The links of a small spray arm are channels folded from 2 mm sheet, open along one edge. This part stands between the two sides near that edge and ties them together.

Its neighbours are the channel's inner faces: 43 mm apart before painting, with up to 0.15 mm of powder coat on each. Both have a 4.5 mm hole on the part's axis, and M4 screws enter from outside, 8 mm deep beyond the sheet. Cables run past it, so it should be slim, at most 12 mm across, without sharp edges.

Someone gripping the arm may squeeze the sides with 100 N. One link is stainless steel, the other aluminium, and both get wet. Ten are needed a year.

A round post with a thread in each end holds the sides both together and apart. Its length is 43 less two coats of 0.15, so 42.7 mm, and tightening the screws doesn't draw the channel in.

Acetal is chosen because the post touches stainless steel in one link and aluminium in the other: a plastic sets up no corrosion with either. It turns cleanly from bar, and ten a year need nothing more.

At 8 mm diameter there are 2 mm of wall round the M4 thread. A squeeze of 100 N on the remaining 38 mm² is under 3 MPa. The threads are 10 mm deep in 13 mm holes, so an 8 mm screw end never bottoms. Both rims have a 0.5 mm chamfer to spare the cables.

CAD program (CadQuery, mm):

```python
"""Spacer."""

import cadquery as cq

COAT_ROOM = 0.15
LINK_IN = 43
SPACER_D = 8
SPACER_L = LINK_IN - 2 * COAT_ROOM
COARSE = {3: 0.5, 4: 0.7, 5: 0.8, 6: 1.0, 8: 1.25, 12: 1.75}

d, depth, thread = 4, 13, 10
edge = 0.5
r = (d - COARSE[d]) / 2

# A drilled hole, tapped to the depth of its thread
drilled = (
    cq.Workplane("XZ")
    .polyline([(0, 0), (d / 2, 0), (d / 2, thread), (r, thread), (r, depth), (0, depth + 0.6 * r)])
    .close()
    .revolve(360, (0, 0), (0, 1))
)

result = (
    cq.Workplane("XY")
    .circle(SPACER_D / 2)
    .extrude(SPACER_L)
    .faces("<Z or >Z")
    .edges()
    .chamfer(edge)
    .cut(drilled)
    .cut(drilled.mirror("XY").translate((0, 0, SPACER_L)))
)
```
